A robot cleaner's bumper slides 3 mm on two tabs under the chassis, and this piece holds one tab up and guides it. Measured down from the chassis face, the tab lies between 0.5 and 2.3 mm and has a slot 7.8 wide and 10.1 long; a 2.2 x 9.5 thread-forming screw with a head 4.2 wide and 1.8 high goes up into a chassis hole 8.3 deep. A spring rests the slot's end on the piece with 0.9 N, and bumps of a 1.4 kg robot at 0.3 m/s reach it too, shared with other stops. Nothing may hang more than 5 mm below the chassis, and the side brush's arms, which sweep under the piece's edge 4.7 mm below the chassis, must pass clear, in household dust; 100,000 a year.

The tab must slide without grease and without being clamped. Acetal runs dry against the bumper's plastic, and the piece moulds in two halves.

The body is 7 mm across and 2.6 long. It seats on the chassis, so the screw tightens against the sleeve and the 1.8 mm tab stays free. In the slot it leaves 10.1 − 7 = 3.1 mm of travel, and 0.4 of play at each side lets the bumper yaw a little when it is struck at one end.

A flange of 11 mm, 1.4 thick, overlaps the slot by 1.6 on each side and carries the tab. The screw's head sinks into a recess 4.6 wide and 2 deep, so the whole piece hangs only 4 mm below the chassis, 0.7 clear of the brush's arms. The 2 mm left under the head lets 7.5 mm of thread into the 8.3 mm hole.

The model, in CadQuery:

```python
"""Sleeve. Holds a bumper tab under the chassis. z runs up from the floor; the chassis face is at z = 15."""

import cadquery as cq

SMALL_CLEAR = 2.4
SMALL_BOSS = 4.8
UNDER = 15
SLEEVE_D = 7
TAB_Z = 12.4


def rod(d, z0, z1):
    return cq.Workplane("XY", origin=(0, 0, z0)).circle(d / 2).extrude(z1 - z0)


sleeve = (
    rod(11, TAB_Z - 1.4, TAB_Z)
    .union(rod(SLEEVE_D, TAB_Z, UNDER))
    .cut(rod(SMALL_BOSS - 0.2, 0, TAB_Z + 0.6))
    .cut(rod(SMALL_CLEAR, 0, UNDER))
)

result = sleeve
```
